After each run a cleaning robot scrubs its two wet pads in this tray, which the user slides out to rinse. Datum: station floor, midway between the pads; y back, z up, mm.
- Pads: 120 across, at (±60, 0), about 156 rpm. They arrive at z 12, then press down with 6 N each.
- Water falls from jets at (±26, 68), z 12.5.
- A suction pipe ends at (0, 74), z 2.6, behind a welded comb 47 wide at y 62. Dirty water must gather there.
- Magnet, 6 × 2, in the underside at (−93, 48), for a presence sensor.
- Side guides at x ±123.1; curved wall behind, radius 172.5 about (0, −90).
- Dirty water, detergent, daily handling.
- Needed: 60,000 a year.

Pads pass over at z 12, so the rim stops at 10 mm. Everything else has to fit under it. The floor falls by 1.3° from all sides to a sump at the suction pipe, where it lies 1.6 mm above the station's floor.

Each basin has five ribs, 1.6 to 1.7 mm thick at the foot and up to z 7.5, with small studs on top that work into the pad. In the sixth place, pointing at the jet, a walled trough leads fresh water in under the pad. A closed trough bars the way to the sump: after each wash it keeps about 2 ml, and a pool up to 1.3 mm deep stands on its outer side. So each trough has a slot through both its walls, 1.5 mm wide at the floor and open at the top, 67 mm from the basin's centre and so just in front of the comb. Between the slot and the back wall the floor lies up to 0.25 mm lower, and a film stays there. The two openings leak about 2.3 ml/s while the trough is full, so the jet must give more than that.

ABS, injection moulded, stands the water and the handling. The underside is hollowed to follow the sloping floor at 1.8 mm, so there is no thick wedge to sink. Ribs, trough and walls have 2° of draft and draw straight up. A round pad in the hollow keeps the magnet's pocket.

The part in CadQuery (millimetres):

```python
"""Wash tray. Two basins with scrubbing ribs; under each pad, one rib is a trough that a jet fills. The origin is 90 in front of the brief's datum and 3 below it."""

import math
import cadquery as cq

THIN = 2
MAGNET_SEAT = 6.15
PLATE_TOP = 3  # the station's floor, on which the tray stands
MOP_X = 60
MOP_Y = 90
TRAY_R = 63
TRAY_TOP = 13
TRAY_RIBS = 10.5
SUMP_Y = 164
SUMP_Z = 4.6
TRAY_FALL = 1.3
TRAY_MAGNET = (-93, 138)
JETS = (26, -26, 13)
JET_Y = 156


def slope(angle):
    return math.tan(math.radians(angle))


def hull(*circles):
    """The outline drawn taut round circles (x, y, r), which are given anticlockwise."""
    ways = []
    for (x0, y0, r0), (x1, y1, r1) in zip(circles, circles[1:] + circles[:1]):
        ways.append(math.atan2(y1 - y0, x1 - x0) - math.acos((r0 - r1) / math.hypot(x1 - x0, y1 - y0)))
    on = lambda c, a: (c[0] + c[2] * math.cos(a), c[1] + c[2] * math.sin(a))
    wire = cq.Workplane("XY").moveTo(*on(circles[0], ways[-1]))
    for k, circle in enumerate(circles):
        start, turn = ways[k - 1], (ways[k] - ways[k - 1]) % math.tau
        wire = wire.threePointArc(on(circle, start + turn / 2), on(circle, ways[k]))
        wire = wire.lineTo(*on(circles[(k + 1) % len(circles)], ways[k]))
    return wire.close()


def pad(profile, z0, z1, draft):
    """An outline extruded from z0 to z1, narrowing by the draft."""
    solid = profile.extrude(abs(z1 - z0), taper=draft)
    if z1 < z0:
        solid = solid.mirror("XY")
    return solid.translate((0, 0, z0))


def block(x0, x1, y0, y1, z0, z1, r=0, draft=2):
    """A drafted block, sized at z0; a negative draft widens it towards z1."""
    if draft < 0:
        by = abs(z1 - z0) * slope(-draft)
        return block(x0 - by, x1 + by, y0 - by, y1 + by, z1, z0, r + by if r else 0, -draft)
    sketch = cq.Sketch().push([((x0 + x1) / 2, (y0 + y1) / 2)]).rect(x1 - x0, y1 - y0).reset()
    if r:
        sketch = sketch.vertices().fillet(r).reset()
    return pad(cq.Workplane("XY").placeSketch(sketch), z0, z1, draft)


def basins(features):
    """The features, drawn about a basin's centre, in place and with their mirror images on the other side."""
    angle = math.degrees(math.atan2(JET_Y + 2 - MOP_Y, JETS[0] - MOP_X))
    placed = features.rotate((0, 0, 0), (0, 0, 1), angle).translate((MOP_X, MOP_Y, 0))
    return placed.mirror("YZ", union=True)


def tray_floor(down=0):
    """The room over the tray's floor, which falls from all sides to the sump."""
    z = SUMP_Z - down
    return (
        cq.Workplane("XZ", origin=(0, SUMP_Y, 0))
        .polyline([(0, z), (6, z), (186, z + 180 * slope(TRAY_FALL)), (186, 30), (0, 30)])
        .close()
        .revolve(360, (0, 0), (0, 1))
    )


def plan(d):
    return hull((-MOP_X, MOP_Y, TRAY_R - d), (MOP_X, MOP_Y, TRAY_R - d), (0, SUMP_Y - 9, 16 - d))


body = pad(plan(0), TRAY_TOP, PLATE_TOP, 2)

ribs = (
    cq.Workplane("XY", origin=(0, 0, PLATE_TOP))
    .polarArray(34.5, 60, 240, 5)
    .rect(45, 1.9)
    .extrude(TRAY_RIBS - PLATE_TOP, taper=2)
)
studs = (
    cq.Workplane("XY", origin=(0, 0, TRAY_RIBS))
    .pushPoints([
        (r * math.cos(math.radians(60 * k)), r * math.sin(math.radians(60 * k)))
        for k in range(1, 6)
        for r in (20, 35, 50)
    ])
    .circle(0.6)
    .extrude(0.8, taper=10)
)
drain = block(66.25, 67.75, -6, 6, SUMP_Z, TRAY_TOP + 2, draft=-2)  # a slot through both walls of the trough, in front of the comb
trough = (
    block(8, 90, -4.6, 4.6, PLATE_TOP, TRAY_RIBS, r=2)
    .union(block(63, 90, -4.6, 4.6, PLATE_TOP, TRAY_TOP + 1))
    .cut(block(9.8, 95, -2.8, 2.8, PLATE_TOP, TRAY_TOP + 2, r=1, draft=-2))
    .cut(drain)
)

room = (
    pad(plan(THIN), TRAY_TOP, PLATE_TOP, 2)
    .intersect(tray_floor())
    .cut(basins(ribs))
    .cut(basins(trough))
)
underside = (
    pad(plan(THIN + 0.4), PLATE_TOP, TRAY_TOP, 2)
    .cut(tray_floor(1.8))
    .cut(cq.Workplane("XY").moveTo(0, SUMP_Y).circle(35).extrude(TRAY_TOP))
    .cut(cq.Workplane("XY").moveTo(*TRAY_MAGNET).circle(4.5).extrude(TRAY_TOP))
)
magnet = (
    cq.Workplane("XY", origin=(0, 0, PLATE_TOP))
    .moveTo(*TRAY_MAGNET)
    .circle(MAGNET_SEAT / 2)
    .extrude(2.1)
)

result = body.cut(room).union(basins(studs)).cut(underside).cut(magnet)
```
